Carries a take-out robot's carriage across a press. 300 a year, indoors.

Datum: top face, over the pedestal's middle; x along, y rearward, z up.

- Pedestal, its box ending at x 510 and its 12 mm top plate at x 640: M10 from below, into two tapped bars, 25 x 12, laid inside the beam, y −38: x −145, 516, 602; y 100: x −145, 75, 295, 516, 602.
- Two rails on welded bars, y −42 and 110: 27 M5 each, pitch 60, centred on x 547.
- Belt ends, M6 (x/y): −265, −247/47.2; 1267, 1294/60; 1336, 1350/12 and 51.
- Switch marks, M4: y −11, x −76, −52, 718, 968, 1218; y 4, x −194, −170, 1184, 1208.
- Rear face, y 134, M6 (x/z): 486, 786/−38 and −76; 920, 1120, 1320/−70; −94, −26/−35.
- End covers, M4: rear x −281, 1361/z −30; underside x −279, 1359/y −27, 93.
- Load: 610 N at x 1120, with 190 N m twist.

The load bends and twists the beam together, which calls for a closed section. A stock rectangular tube in S235, 200 x 100 x 6, spans both rail rows and needs no tooling. With 610 N acting 610 mm beyond the pedestal's box, the stress is 372 N m / 115,000 mm³ = 3 MPa and the sag about 0.04 mm.

The wall is therefore set by threads. At 6 mm it gives an M6 screw one diameter of engagement, so the belt's ends and the parts on the rear face screw straight into the tube without inserts. The pedestal's M10 screws pass through 11 mm clearance holes in the underside, because they need more thread than the wall has.

The tube is sawn to 1,670 mm, from x = −295 to 1,375, which leaves metal beyond the last cover screws. It is stress-relieved with the rail bars welded on, and only then drilled and tapped in a jig, so heat cannot shift the long rows.

The model, in build123d:

```python
"""Beam."""

import math
from collections import namedtuple
from build123d import *

X, Y, Z = (1, 0, 0), (0, 1, 0), (0, 0, 1)
FRONT = (0, -1, 0)
DOWN = (0, 0, -1)
SIDES = (-1, 1)
CUT = Mode.SUBTRACT
Screws = namedtuple("Screws", "kind d length way points")
CAP, BUTTON = "ISO4762", "ISO7380"
PITCH = {3: 0.5, 4: 0.7, 5: 0.8, 6: 1, 8: 1.25, 10: 1.5}
CLEAR = {3: 3.4, 4: 4.5, 5: 5.5, 6: 6.6, 8: 9, 10: 11}
SINK = {4: 8, 5: 9.5, 6: 11, 8: 14}
THIN, SHEET, STOUT = 1.5, 2, 6  # covers; trays and brackets; hangers and feet
Guide = namedtuple("Guide", "w h waist hole head sink top gap wide long steel along across thread deep")
GUIDE_20 = Guide(20, 17.5, 14.6, 6, 9.5, 8.5, 30, 4.6, 44, 77.5, 50.5, 36, 32, 5, 6)
RAIL_PITCH = 60
PEDESTAL_H = 306
SADDLE_T = 12
BEAM_X, BEAM_Y, BEAM_W, BEAM_H, BEAM_WALL, BEAM_R = (-295, 1375), 34, 200, 100, 6, 12
BEAM_BACK = BEAM_Y + BEAM_W / 2
BEAM_Z = PEDESTAL_H + SADDLE_T + BEAM_H
BEAM = Pos(0, 0, BEAM_Z)
SEAT = 5
RAIL_YS = (BEAM_Y - 76, BEAM_Y + 76)
RAIL_X = 547
RAIL_HOLES = 27
NOSE_W = BEAM_W + 2
NOSE_REAR = (-14, -30)
NOSES = [Pos(x, BEAM_BACK - NOSE_W / 2, 0) * Rot(0, 0, turn) for x, turn in zip(BEAM_X[::-1], (0, 180))]
BELT_Y, BELT_Z, BELT_W, BELT_X = 20, 20, 25, (-276, 1307)  # HTD 5M, on edge, teeth forward
BELT_BACK = 1.2
CLAMP_L = 40
CLAMP_XS, BELT_TOP = (BELT_X[0] + CLAMP_L / 2, BELT_X[1] - CLAMP_L / 2), BELT_Z + BELT_W / 2
BELT_REAR = BELT_Y + BELT_BACK
HOLDER_X, HOLDER_YS, HOLDER_ZS = (1254, BELT_X[1]), (29, 50, 70), (BELT_TOP, 28, 10)  # steps from the belt back: wall, body, foot
BRACKET_X = (1322, 1364)
BRACKET_WALL = 6
END_BAR_T = 6
DOG, DOG_YS = (40, 12, 15), (-11, 4)  # length, width, height; the lane for home and zone, and the lane for the limits
DOGS = [(-64, DOG_YS[0]), (-182, DOG_YS[1]), (1196, DOG_YS[1])]  # home, out of the zone switch's reach with the carriage on its buffer; the two limits, which trip 1 past the travel
ZONE_X = (700, 1236)  # over this strip the arms are past the press's guard
FILTER_AT = (-60, BEAM_BACK, -60)
NUT_BAR_XS = (-145, 516, 602, 75, 295)
NUT_BAR_YS = (-38, 100)
BEAM_SCREWS = Screws(CAP, 10, 30, Z, [(x, y, -BEAM_H - SADDLE_T) for y, count in zip(NUT_BAR_YS, (3, 5)) for x in NUT_BAR_XS[:count]])
RAIL_SCREWS = Screws(CAP, 5, 20, DOWN, [(RAIL_X + RAIL_PITCH * (k - RAIL_HOLES // 2), y, SEAT + GUIDE_20.h - GUIDE_20.sink) for y in RAIL_YS for k in range(RAIL_HOLES)])
NOSE_SCREWS = Screws(BUTTON, 4, 8, Z, [(-16, 60 * s, -BEAM_H - THIN) for s in SIDES])
NOSE_REAR_SCREWS = Screws(BUTTON, 4, 8, FRONT, [(x + s * NOSE_REAR[0], BEAM_BACK + THIN, NOSE_REAR[1]) for x, s in zip(BEAM_X, SIDES)])
HOLDER_SCREWS = Screws(CAP, 6, 16, DOWN, [(sum(HOLDER_X) / 2 + 13.5 * s, sum(HOLDER_YS[1:]) / 2, HOLDER_ZS[2]) for s in SIDES])
BRACKET_SCREWS = Screws(CAP, 6, 20, DOWN, [(sum(BRACKET_X) / 2 + 7 * s, y, END_BAR_T + BRACKET_WALL) for y in (12, 51) for s in SIDES])
ANCHOR_SCREWS = Screws(CAP, 6, 30, DOWN, [(CLAMP_XS[0] + 9 * s, BELT_REAR + 26, BELT_TOP - 8.5) for s in SIDES])
DOG_SCREWS = Screws(CAP, 4, 16, DOWN, [(12 * s, 0, DOG[2] - 5) for s in SIDES])
ZONE_SCREWS = DOG_SCREWS._replace(points=[(sum(ZONE_X) / 2 + 250 * k, DOG_YS[0], DOG[2] - 5) for k in (-1, 0, 1)])
TRAY_SCREWS = Screws(BUTTON, 6, 10, FRONT, [(x, BEAM_BACK + SHEET, -70) for x in (920, 1120, 1320)])
FILTER_SCREWS = Screws(BUTTON, 6, 10, FRONT, [(FILTER_AT[0] + 34 * s, BEAM_BACK + SHEET, FILTER_AT[2] + 25) for s in SIDES])
BOX_AT = (406, 131, 77)
BOX_H = 203
BOX = Pos(*BOX_AT)
HANGER_XS = (80, 380)
HANGER_Y = BEAM_BACK - BOX_AT[1]
HANGER_SCREWS = Screws(CAP, 6, 16, FRONT, [(x, HANGER_Y + STOUT, BOX_H + z) for x in HANGER_XS for z in (62, 100)])


def at(point, way=Z, side=None):
    """A place whose z points the given way, and whose x points to side."""
    return Plane(origin=point, x_dir=side or (Y if way[0] else X), z_dir=way).location


def outline(corners):
    """A face from corners (u, v) or (u, v, radius)."""
    ends = []
    for before, here, after in zip([corners[-1], *corners], corners, [*corners[1:], corners[0]]):
        p = Vector(*here[:2])
        a, b = (Vector(*before[:2]) - p).normalized(), (Vector(*after[:2]) - p).normalized()
        half, r = math.radians(a.get_angle(b)) / 2, here[2] if len(here) > 2 else 0
        ends.append((p + a * (r / math.tan(half)), p + (a + b).normalized() * (r / math.sin(half) - r), p + b * (r / math.tan(half))) if r else (p,))
    arcs = [Edge.make_three_point_arc(*e) for e in ends if len(e) > 1]
    lines = [Edge.make_line(a[-1], b[0]) for a, b in zip(ends, [*ends[1:], ends[0]]) if (a[-1] - b[0]).length > 1e-5]
    return Face(Wire(arcs + lines))


def oblong(us, vs, r=0):
    return [(us[0], vs[0], r), (us[1], vs[0], r), (us[1], vs[1], r), (us[0], vs[1], r)]


def about(size, middle=0):
    return (middle - size / 2, middle + size / 2)


def prism(axis, corners, span, mode=Mode.ADD):
    """Extrudes an outline along X (drawn in y, z), Y (in x, z) or Z (in x, y)."""
    plane = {X: Plane.YZ, Y: Plane.XZ, Z: Plane.XY}[axis]
    extrude(Pos(Vector(axis) * span[0]) * (plane * outline(corners)), span[1] - span[0], dir=axis, mode=mode)


def rounds(points, way, d, length, mode=Mode.ADD):
    with Locations(*(at(p, way) for p in points)):
        Cylinder(d / 2, length, align=(Align.CENTER, Align.CENTER, Align.MIN), mode=mode)


def holes(points, way, d, depth, lead_in=0):
    rounds(points, way, d, depth, CUT)
    if lead_in:
        with Locations(*(at(p, way) for p in points)):
            Cone(d / 2 + lead_in, d / 2, lead_in, align=(Align.CENTER, Align.CENTER, Align.MIN), mode=CUT)


def moved(screws, place):
    """The same set, seen from another origin."""
    return screws._replace(points=[tuple((place * Pos(*p)).position) for p in screws.points], way=tuple(round(v) for v in (Rot(*place.orientation) * Pos(*screws.way)).position))


def clearance(screws, sink=0):
    """Clearance holes, with counterbores that start sink behind the heads' faces."""
    holes(screws.points, screws.way, CLEAR[screws.d], screws.length)
    if sink:
        holes(screws.points, tuple(-v for v in screws.way), SINK[screws.d], sink)


def tapped(screws, past=None):
    """Tapped holes: blind, with room for the tap's lead, or open and running on past the tips."""
    pitch = PITCH[screws.d]
    holes(screws.points, screws.way, screws.d, screws.length + (2 * pitch if past is None else past))
    if past is None:
        holes(screws.points, screws.way, round(screws.d - pitch, 1), screws.length + 5 * pitch)


with BuildPart() as beam:
    prism(X, oblong(about(BEAM_W, BEAM_Y), (-BEAM_H, 0), BEAM_R), BEAM_X)
    prism(X, oblong(about(BEAM_W - 2 * BEAM_WALL, BEAM_Y), (BEAM_WALL - BEAM_H, -BEAM_WALL), BEAM_R - BEAM_WALL), BEAM_X, CUT)
    clearance(BEAM_SCREWS)
    for screws in (RAIL_SCREWS, BRACKET_SCREWS, HOLDER_SCREWS, ANCHOR_SCREWS, ZONE_SCREWS, TRAY_SCREWS, FILTER_SCREWS, NOSE_REAR_SCREWS, *(moved(DOG_SCREWS, Pos(*dog)) for dog in DOGS),
                   moved(HANGER_SCREWS, BEAM.inverse() * BOX), *(moved(NOSE_SCREWS, nose) for nose in NOSES)):
        tapped(screws, past=2)

result = beam.part
```
